Needed: the input member of a strain wave reducer. It bends a thin ball bearing into an oval and turns with the motor. Heights run forward from the plane of the balls, z = 0.

- Bearing: 45.2 mm bore when round, inner ring 7 wide and 1.35 thick. It must be bent 0.27 out at the long axis and 0.27 in at the short one, and must not slip off under about 250 N of thrust.
- Ball cage: from 49.5 to 57 mm across, with its back at z = -4.2. Its prongs hold the balls only lightly, so it must be kept from drifting backward.
- Motor shaft: 14 mm with a 5 mm key to DIN 6885, in line with the long axis. It centres this part.
- Host threads: four M4 on a 32 mm circle, one in line with the key.
- Torque: 0.8 Nm rated, 3.6 Nm peak.
- Room: z = -20 to 5, inside a 61.3 mm bore.

The oval and the bore must share one axis, or one zone of teeth would press harder than the other. I turn the cam from C45 bar, then finish bore and oval in a single holding; the keyway is broached last.

The seat is 7 wide and measures 45.76 by 44.68 mm, drawn as 24 tangent arcs. That includes 0.02 of interference, which stretches the bearing's ring to about 210,000 x 0.02 / 45.2 = 93 N/mm² and should grip with some 0.6 kN. Behind the seat a 47.4 mm shoulder stops the ring. A 52 mm flange follows, with its face at z = -4.5, and holds the cage with 0.3 of play.

A hub, 22 across and 6 long, brings the keyed length to 15 mm. At 3.6 Nm the key then presses with only about 16 N/mm², so C45 needs no hardening. The M4 threads run through the 9 mm in front of the hub.

CAD program (build123d, mm):

```python
"""Cam. Rigid oval plug with its long axis and keyway on +x. z = 0 is the end of the hub."""

from math import cos, pi, sin
from build123d import *

BOLT_D = 4
EDGE, LEAD, BREAK = 0.5, 0.3, 0.2  # fillet at the hub's foot; chamfers of the bore's mouths, and of the rear edges of hub and flange
WAVE = 0.27                     # in the plane of the balls the teeth move so far out at the long axis, and in at the short one
CAM_D = 45.2
CAM_W = 7
CAM_PRESS = 0.02                # interference in the wave bearing: 90 MPa in its ring, 590 N of grip, half the balls' play left
SHOULDER_D, SHOULDER_H = 47.4, 1
GUARD_D, GUARD_T = 52, 1        # rear flange, which keeps the ball cage in
HUB_D, HUB_L = 22, 6
CAM_L = HUB_L + GUARD_T + SHOULDER_H + CAM_W
SHAFT_D, KEY_W, KEY_OVER = 14, 5, 16.3  # bore H7 with a DIN 6885 keyway JS9
CAM_PCD, CAM_HOLES, CAM_SINK = 32, 4, 0.4


def through_hole(d, length, rear, front):
    """The room of a hole from z = 0 to length, with a chamfer at each mouth."""
    with BuildPart() as hole:
        with BuildSketch(Plane.XZ):
            Polygon((0, 0), (d / 2 + rear, 0), (d / 2, rear), (d / 2, length - front), (d / 2 + front, length), (0, length), align=None)
        revolve(axis=Axis.Z)
    return hole.part


def corners(sketch, *points):
    """The corners of a section that lie at these (r, z)."""
    return [min(sketch.vertices(), key=lambda v: (v.X - r) ** 2 + (v.Y - z) ** 2) for r, z in points]


def oval_arcs(count):
    """The oval r + WAVE cos 2a as tangent arcs of equal angle: the centre, the radius less r, and the start angle of each."""
    span = 2 * pi / count
    once, thrice = cos(span / 2), sin(span) / (2 * sin(1.5 * span))
    swing = WAVE / (once + thrice - 1)
    centre = lambda a: (swing * (thrice * cos(3 * a) + once * cos(a)), swing * (thrice * sin(3 * a) - once * sin(a)))
    return [(centre(k * span), -swing * cos(2 * k * span), (k - 0.5) * 360 / count) for k in range(count)]


OVAL_ARCS = oval_arcs(24)
OVAL_SPAN = 360 / len(OVAL_ARCS)

hub, guard, shoulder, seat_z = HUB_D / 2, GUARD_D / 2, SHOULDER_D / 2, CAM_L - CAM_W
with BuildPart() as cam:
    with BuildSketch(Plane.XZ) as section:
        Polygon((0, 0), (hub, 0), (hub, HUB_L), (guard, HUB_L), (guard, HUB_L + GUARD_T), (shoulder, HUB_L + GUARD_T), (shoulder, seat_z), (0, seat_z), align=None)
        chamfer(corners(section, (hub, 0), (guard, HUB_L)), BREAK)
        fillet(corners(section, (hub, HUB_L)), EDGE)
    revolve(axis=Axis.Z)
    with BuildSketch(Plane.XY.offset(seat_z)):
        with BuildLine():
            for centre, step, start in OVAL_ARCS:
                CenterArc(centre, (CAM_D + CAM_PRESS) / 2 + step, start, OVAL_SPAN)
        make_face()
    extrude(amount=CAM_W)
    chamfer(cam.faces().sort_by(Axis.Z)[-1].edges(), CAM_SINK)
    add(through_hole(SHAFT_D, CAM_L, LEAD, LEAD), mode=Mode.SUBTRACT)
    Box(KEY_OVER - SHAFT_D / 2, KEY_W, CAM_L, align=(Align.MIN, Align.CENTER, Align.MIN), mode=Mode.SUBTRACT)
    with Locations((0, 0, HUB_L)), PolarLocations(CAM_PCD / 2, CAM_HOLES):
        add(through_hole(BOLT_D, CAM_L - HUB_L, CAM_SINK, CAM_SINK), mode=Mode.SUBTRACT)

result = cam.part
```
